Six of these members tie the left and right halves of a machine frame together, so 150 are needed a year. Each spans 1,594 mm between the flat inner faces of posts 40 mm wide, and five of them carry sheet shelves on top. The worst loaded one holds the rear of a heavy gantry: 700 N down at 197 mm and again at 1,197 mm from the left post's face, including the push of the moving axes. The gantry is levelled after it has been set down, so a steady sag can be corrected. Indoor use.

Square tube of 40 mm covers the full width of the post face and gives the shelves a flat seat. It is S235 with a 2 mm wall, cut square at both ends to 1,594 mm, so it butts between the posts and is welded there.

With free ends, the second load gives the greatest moment, about 243 N·m. On a section modulus of roughly 3,470 mm³ that is 70 MPa, under a third of the yield stress. Sag matters more: the same assumption gives 4.2 mm at mid-span. The welded ends reduce it, and levelling takes out the steady part of what remains. The part due to the moving axes comes and goes: with free ends, about 0.6 mm at mid-span for each 100 N that they add at both points. A deeper tube would be stiffer but would take height from the bays above and below.

No holes are drilled. One length serves all six places, which keeps sawing to a single stop setting.

CAD program (FreeCAD, mm):

```python
"""Cross rail."""

import FreeCAD as App
import Part
from FreeCAD import Vector

WIDTH = 1674
TUBE, TUBE_WALL, TUBE_R = 40, 2, 4
INNER = WIDTH / 2 - TUBE                       # the posts' inner faces


def bar(start, end, size, r):
    """A square bar with corner radius r, along x."""
    box = Part.makeBox(end - start, size, size, Vector(start, -size / 2, -size / 2))
    return box.makeFillet(r, [e for e in box.Edges if e.BoundBox.XLength > 1])


def tube(length):
    """Hollow section along x."""
    outside = bar(0, length, TUBE, TUBE_R)
    inside = bar(-TUBE, length + TUBE, TUBE - 2 * TUBE_WALL, TUBE_R - TUBE_WALL)
    return outside.cut(inside)


result = tube(2 * INNER)
Part.show(result)
```
